In a strain wave gear, a thin ball bearing on an oval plug presses a flexible toothed rim outward. We need the bearing's outer ring.

- Balls: 23 of 3.5 mm, on a circle of 31.55 mm when round.
- Rim: 36 mm bore when round. The bearing is pushed into it by hand, already sprung oval, while the rim is still round.
- The ring flexes 0.3 mm out and in, twice per input turn, at 3,500 r/min on average and 8,500 at most.
- A cage 33.65 mm across turns inside it and stays nearly round.
- At the highest torque the teeth press inward with about 520 N at each end of the long axis.
- Up to 3.5 mm is free on each side of the ball plane.
- Greased and sealed; 10,000 a year.

The ring has to be hard for the balls yet thin enough to flex. I turn it from 100Cr6 tube, harden it and grind it.

The outside is 35.98 mm, 0.02 under the rim's bore, for a hand fit. The bore is 34.6, which makes the ring 0.69 thick and keeps it 0.17 clear of the cage on the short axis. Bending costs 210,000 × 0.345 × 3 × 0.3/17.65² = 210 MPa. The groove has a radius of 0.515 ball diameters and leaves 0.46 mm beneath it.

It is 6 mm wide, 3 to each side of the balls. The edge that enters the rim first has a lead-in 0.35 deep and 0.6 long. That is more than the 0.3 stroke, so the oval ring starts inside the round rim and cams it open.

The model, in OpenSCAD:

```openscad
// Outer race, axis along z: the balls run at z = -3, and the end at z = -6 enters the rim first.

$fn = 360;
eps = 0.01;

CUP_BORE = 36;
BALL_D = 3.5;
GROOVE_R = 0.515 * BALL_D;
RACE_SLIP = 0.02;  // the bearing slides into the rim by hand
OUTER_RACE_D = CUP_BORE - RACE_SLIP;
OUTER_RACE_BORE = 34.6;
OUTER_RACE_W = 6;
INNER_RACE_D = 28.5;
RACE_EDGE = 0.12;
// at the end that enters the rim first; more than the stroke, so that it cams the round rim oval
RACE_LEAD = 0.35;
RACE_LEAD_L = 0.6;
BALL_CIRCLE = (OUTER_RACE_BORE + INNER_RACE_D) / 2;
BALL_PLAY = 0.006;  // at each groove, held by sorting races and balls; the plug's fit takes up half of it
OUTER_GROOVE_CENTRE = (BALL_CIRCLE + BALL_D) / 2 + BALL_PLAY - GROOVE_R;

// Half section of a race, as (radius, z).
module race_section(bore, outside, width, groove_centre) {
    thickness = (outside - bore) / 2;
    difference() {
        translate([(bore + outside) / 4, -width / 2])
            hull() {
                square([thickness - 2 * RACE_EDGE, width], center = true);
                square([thickness, width - 2 * RACE_EDGE], center = true);
            }
        translate([groove_centre, -width / 2])
            circle(GROOVE_R);
    }
}

// Section of the lead, run on past both faces along its own slope.
module lead_section() {
    translate([OUTER_RACE_D / 2, -OUTER_RACE_W])
        polygon([
            [RACE_LEAD * eps, -RACE_LEAD_L * eps],
            [RACE_LEAD * eps, RACE_LEAD_L * (1 + eps)],
            [-RACE_LEAD * (1 + eps), -RACE_LEAD_L * eps]
        ]);
}

rotate_extrude()
    difference() {
        race_section(OUTER_RACE_BORE, OUTER_RACE_D, OUTER_RACE_W, OUTER_GROOVE_CENTRE);
        lead_section();
    }
```
